The underside of a small cast module, which slides into a metal cage, needs closing and grounding. Datum: y back from the port face, z up from the underside, x from the middle.
- The casting is recessed 0.15 below and to x 6.6 at the sides, from y 9 to 43.4; beside the nose, from y 4.7.
- From y 15.5 back the casting is open below, 11.9 wide between its side walls.
- Openings 3.0 wide in each side, at y 17.5 and 39, have ledges at z 3.45 that rise inward at 15 degrees.
- Open underneath from y 46.1 for a connector; the board's underside is at z 2.25.
- A latch arm 3.6 wide moves through the underside from y 9 to 14.15; its tail, ending at y 14.75, rests at z 0.15.
- The cage's mouth, 14.0 wide at y 9, must be touched on both sides. Pads in the casting at y 8.75, from z 3.1 to 4.3, reach x 6.75.
- Fitted from below, without tools or loose fasteners.
- 200,000 a year.

Closing, snapping and springing all suit one strip part, so I take hard 301 stainless, 0.15 thick to fill the recess, from a progressive die.

Each side has two hooks. A barb 1.2 wide is lanced in each and leans in 0.45, so it springs over its ledge as the pan is pushed up. The ledge's slope takes up about half of the room that the barb needs to click in, which leaves the cover 0.09 of play.

A cheek runs up each side of the nose and carries a tapered tab, rooted at the rear of a window. At the cage's mouth the free tab reaches about 0.1 beyond the 7.0 half-width, so it is pressed and makes contact. The casting's pad stops it before it is bent too far.

The slot for the latch is 4.0 wide and ends at y 14.3, which leaves a sill for the tail to rest on. At the rear a lip turns up to z 1.7, to narrow the gap under the board.

CAD program (FreeCAD, mm):

```python
"""Cover. Spring-steel pan with a cheek and a ground tab on each side; the barbs of its four hooks snap over ledges in the body."""

import math

import FreeCAD as App
import Part
from FreeCAD import Vector

LENGTH, WIDTH = 56.5, 13.5
STOP_Y = LENGTH - 47.5  # the collar meets the cage's mouth
LATCH_Y = STOP_Y + 2.5
OPEN_Y = LATCH_Y + 34.6  # open underneath from here, for the host's connector
INSIDE_W = 11.9
EDGE_R = 0.3
PLAY = 0.15  # the whole clearance of a fit
SIDE_PLAY = 0.1
POST_L = 2.65
ARM_W = 3.6
COVER_T = 0.15
COVER_R = 0.6
RIM_Z = 1.2
RIM_END = 43.4
CHEEK_Y, CHEEK_END, CHEEK_Z, CHEEK_LOW, CHEEK_BEVEL, RELIEF, SLIT = 4.8, 14.6, 8.2, 7.2, 1.2, 1.2, 0.3
WINDOW_Y, WINDOW_END, WINDOW_Z, WINDOW_FRONT_H, WINDOW_H = 6.4, 12, 3.7, 2.8, 3.5
TAB_ROOT_W, TAB_W, TAB_RISE = 2.6, 1.6, 0.7
TAB_KNEE_Y, TAB_KNEE = 8.9, 0.35  # the mouth of a cage 14 wide presses the tab in 0.1; 0.1 further it meets its pad
TAB_PATH = [(WINDOW_END, 0), (11.7, 0), (TAB_KNEE_Y, TAB_KNEE), (8.45, TAB_RISE), (7.8, TAB_RISE), (7.1, 0.15)]  # y, and how far it stands out
HOOK_YS, HOOK_W, HOOK_TOP, LEDGE_Z, BARB_W, BARB_Z = (17.5, 39), 2.8, 5.6, 3.6, 1.2, 5
BARB_PATH = [(BARB_Z, 0), (4.7, 0), (3.65, 0.45)]  # z, and how far it stands in
END_LIP_Z, END_LIP_R = 1.7, 0.9
SEAM = 0.1
SEAT_X = WIDTH / 2 - COVER_T
BEND_Z = COVER_T + COVER_R
POST_END = LATCH_Y + POST_L
CHEEK = [(CHEEK_Y, COVER_T), (STOP_Y + SEAM - SLIT, COVER_T), (STOP_Y + SEAM - SLIT, BEND_Z), (CHEEK_END, BEND_Z), (CHEEK_END, CHEEK_Z),
         (STOP_Y + SEAM, CHEEK_Z), (STOP_Y + SEAM, CHEEK_LOW), (CHEEK_Y + CHEEK_BEVEL, CHEEK_LOW), (CHEEK_Y, CHEEK_LOW - CHEEK_BEVEL)]
WINDOW = [(WINDOW_Y, WINDOW_Z - WINDOW_FRONT_H / 2), (WINDOW_END, WINDOW_Z - WINDOW_H / 2),
          (WINDOW_END, WINDOW_Z + WINDOW_H / 2), (WINDOW_Y, WINDOW_Z + WINDOW_FRONT_H / 2)]


def span(x0, x1, y0, y1, z0, z1):
    """A box, by its sides."""
    return Part.makeBox(x1 - x0, y1 - y0, z1 - z0, Vector(x0, y0, z0))


def plate(points, x, thickness):
    """A plate standing at x, from its outline in y and z."""
    corners = [Vector(x, y, z) for y, z in points]
    return Part.Face(Part.makePolygon(corners + corners[:1])).extrude(Vector(thickness, 0, 0))


def strip(points, radius, thickness, width):
    """Bent sheet, from its middle line and inside radius; width is the vector across it."""
    r = radius + thickness / 2
    # points along the middle line, each with its direction; three to a bend
    stations = [(points[0], (points[1] - points[0]).normalize())]
    for a, b, c in zip(points, points[1:], points[2:]):
        u, v = (b - a).normalize(), (c - b).normalize()
        half = u.getAngle(v) / 2
        setback = r * math.tan(half)
        middle = b + (v - u).normalize() * (r / math.cos(half) - r)
        stations += [(b - u * setback, u), (middle, (u + v).normalize()), (b + v * setback, v)]
    stations.append((points[-1], (points[-1] - points[-2]).normalize()))

    normal = Vector(width).normalize()
    left = [p + normal.cross(d) * (thickness / 2) for p, d in stations]
    right = [p - normal.cross(d) * (thickness / 2) for p, d in stations]
    right.reverse()
    section = []
    for edge, following in ((left, right), (right, left)):
        start = edge[0]
        for i in range(1, len(edge) - 1, 3):
            section.append(Part.LineSegment(start, edge[i]).toShape())
            section.append(Part.Arc(edge[i], edge[i + 1], edge[i + 2]).toShape())
            start = edge[i + 2]
        section.append(Part.LineSegment(start, edge[-1]).toShape())
        section.append(Part.LineSegment(edge[-1], following[0]).toShape())
    return Part.Face(Part.Wire(section)).extrude(width)


def tab_outline(tip):
    """The side tab about its middle line, from its root to its tip."""
    half = [(WINDOW_END, TAB_ROOT_W / 2), (TAB_KNEE_Y, TAB_W / 2), (tip, TAB_W / 2)]
    return half + [(y, -z) for y, z in reversed(half)]


def side_tab():
    """Tapered ground tab, rooted at the rear of the cheek's window."""
    path = [Vector(SEAT_X + COVER_T / 2 + out, y, WINDOW_Z - TAB_ROOT_W / 2) for y, out in TAB_PATH]
    tab = strip(path, COVER_R, COVER_T, Vector(0, 0, TAB_ROOT_W))
    outline = plate(tab_outline(WINDOW_Y), 0, WIDTH).translated(Vector(0, 0, WINDOW_Z))
    return tab.common(outline)


side_x, floor_z = WIDTH / 2 - COVER_T / 2, COVER_T / 2
floor_x = INSIDE_W / 2 - SEAM

side = plate(CHEEK, SEAT_X, COVER_T)
corners = [e for e in side.Edges if e.BoundBox.XLength > COVER_T / 2 and e.CenterOfMass.z > RIM_Z]
side = side.makeFillet(EDGE_R, corners)
side = side.cut(plate(WINDOW, SEAT_X, COVER_T))
side = side.fuse(span(SEAT_X, WIDTH / 2, CHEEK_END + RELIEF, RIM_END, BEND_Z, RIM_Z))
for y in HOOK_YS:
    side = side.fuse(span(SEAT_X, WIDTH / 2, y - HOOK_W / 2, y + HOOK_W / 2, RIM_Z, HOOK_TOP))
    side = side.cut(span(SEAT_X, WIDTH / 2, y - BARB_W / 2 - SLIT, y + BARB_W / 2 + SLIT, LEDGE_Z - SLIT, BARB_Z))

for y0, y1 in ((STOP_Y + SEAM, CHEEK_END), (CHEEK_END + RELIEF, RIM_END)):
    bend = [Vector(floor_x, y0, floor_z), Vector(side_x, y0, floor_z), Vector(side_x, y0, RIM_Z)]
    side = side.fuse(strip(bend, COVER_R, COVER_T, Vector(0, y1 - y0, 0)))

notch_x = ARM_W / 2 + 2 * SIDE_PLAY
floor = span(-floor_x, floor_x, STOP_Y + SEAM, RIM_END, 0, COVER_T)
floor = floor.cut(span(-notch_x, notch_x, STOP_Y, POST_END + PLAY, 0, COVER_T))

# the end lip narrows the gap under the board
end_lip = [Vector(-floor_x, RIM_END, floor_z), Vector(-floor_x, OPEN_Y - floor_z, floor_z), Vector(-floor_x, OPEN_Y - floor_z, END_LIP_Z)]
floor = floor.fuse(strip(end_lip, END_LIP_R, COVER_T, Vector(2 * floor_x, 0, 0)))

side = side.fuse(side_tab())

for y in HOOK_YS:
    barb = [Vector(side_x - depth, y - BARB_W / 2, z) for z, depth in BARB_PATH]
    side = side.fuse(strip(barb, COVER_R, COVER_T, Vector(0, BARB_W, 0)))

result = floor.multiFuse([side, side.mirror(Vector(0, 0, 0), Vector(1, 0, 0))]).removeSplitter()
Part.show(result)
```
